- Job: stiffens a robot's welded chassis between a longitudinal rail and the foot that holds a wheel rocker's pivot.
- Datum: the chassis centreline and the top of the base plate, on which this part stands.
- The rail's outer face is 122.5 mm from the centreline; the rail is 40 mm high. After welding, a seat 3 mm deep is milled into its top where this part meets it, which leaves 37 mm.
- The base plate is 7.94 mm thick, and unbroken for at least 25 mm on either side of this part.
- The pivot foot, 15.9 mm thick, starts 241 mm out and butts against this part's rear face. The pivot's axis lies 35 mm behind that face, and its load acts 292 mm out.
- A cross rib 111 mm behind the pivot shares the load, so this part takes about three quarters.
- The moving rocker's inner face is 284 mm out.
- Pivot load: 5.3 kN upward in hard braking, with the load's centre turned forward.
- Needed: 600 a year.

This is a short cantilever from the rail, so an upright plate suits it. I cut it by laser from 7.94 mm S355 and weld it to rail, base plate and foot.

It is 40 mm high like the rail, so the weld can use the rail's full side; 37 mm of that joint is left once the rail's seat is milled. It runs from 122.5 to 269 mm, which gives 28 mm of contact with the pivot foot and stays 15 mm clear of the rocker.

Three quarters of 5.3 kN at 169 mm from the rail is about 670 N m. Over the 37 mm joined to the rail, the plate alone has 7.94 x 37² / 6 = 1,812 mm³, so it would see about 370 MPa against a yield of 355. It therefore needs the base plate welded along its lower edge: with a strip of that 50 mm wide, the section has about 120,800 mm⁴ and its top edge lies 31.4 mm from the neutral axis. That gives 3,847 mm³ and about 174 MPa, half the yield. The outer top corner is cut off by 18 mm.

CAD program (build123d, mm):

```python
"""Outrigger, drawn lying flat: x runs outward from the chassis centreline, y up from the top of the base plate, z through the thickness."""

from build123d import *

T8 = 7.94
RAIL_Y = 112.5
RAIL_W = 20
RAIL_H = 40
RIB_HALF = 269


def block(x0, x1, y0, y1, z0, z1, mode=Mode.ADD):
    with Locations(((x0 + x1) / 2, (y0 + y1) / 2, (z0 + z1) / 2)):
        Box(abs(x1 - x0), abs(y1 - y0), abs(z1 - z0), mode=mode)


with BuildPart() as p:
    block(RAIL_Y + RAIL_W / 2, RIB_HALF, 0, RAIL_H, 0, T8)
    chamfer(p.edges().filter_by(Axis.Z).group_by(Axis.X)[-1].sort_by(Axis.Y)[-1], 18)

result = p.part
```
